When a pool robot is lifted out, about 3.6 L of water must leave through two drains in its floor, nine tenths of it within 15 s, yet the drains must stay shut while the pump sucks. Each drain, seen from below, is a flat seat in a 3.5 mm wall, with a 4 mm hole at its centre and three rings of slots between 4.5 and 16.5 mm radius; the seat lies in a recess 44 mm across and 6 mm deep. The part sees up to 100 mm of water head, chlorine and sand, is fitted without tools, and is needed 60,000 times a year.

Suction from above and water weight from above act in opposite senses on a disc hung under the seat: the first lifts it shut, the second bends its rim down. One umbrella in silicone does both without a spring, and pressing makes disc and stem in one piece.

- The disc is 36 mm across, so it laps the outer slots by 1.5 mm, and 4 mm remain free to the recess's wall. It is 0.8 mm thick, to bend under a few centimetres of water.
- A cone thickens it to 2 mm at the stem, where it is held. That still lies well inside the recess.
- The 4 mm stem has 3.4 mm between disc and barb, for a 3.5 mm wall, so it is slightly stretched and holds the disc to its seat.
- The barb is 5.4 mm across. A thin tail beyond it goes through the hole first and is pulled from inside until the barb snaps through. It is 14.5 mm long, so that 12.5 mm stands out inside when the barb's cone meets the hole. Of a 4.5 mm tail only 2.5 mm would, too little for fingers to grip.

The model, in build123d:

```python
"""Drain valve. An umbrella: suction shuts it, and out of the pool the weight of the water inside opens it."""

from build123d import *

WALL = 3.5  # at the drain's seat
VALVE_D, VALVE_T, VALVE_STEM_D, VALVE_BARB = 36, 0.8, 4, 0.7


def outline(*points, on=Plane.XZ):
    """A face through points. [through, end] is an arc, and a third number rounds that corner."""
    with BuildSketch() as sketch:
        with BuildLine():
            last = points[0][:2]
            for point in (*points[1:], points[0]):
                if isinstance(point, list):
                    ThreePointArc(last, *point)
                    last = point[1]
                elif point[:2] != last:
                    Line(last, point[:2])
                    last = point[:2]
        make_face()
        for x, y, radius in (p for p in points if len(p) == 3):
            fillet(sketch.vertices().sort_by_distance((x, y, 0))[0], radius)
    face = sketch.face()
    return on * (face if face.normal_at().Z > 0 else -face)


stem, grip = VALVE_STEM_D / 2, WALL - 0.1
with BuildPart() as valve:
    revolve(outline((0, -2), (stem + 0.5, -2), (stem + 2, -VALVE_T), (VALVE_D / 2, -VALVE_T), (VALVE_D / 2, 0), (stem, 0), (stem, grip), (stem + VALVE_BARB, grip),
                    (stem + VALVE_BARB, grip + 0.5), (stem - 0.7, grip + 3.5), (stem - 0.9, grip + 18), (0, grip + 18)), Axis.Z)  # the tail is long enough to be pulled by hand

result = valve.part
```
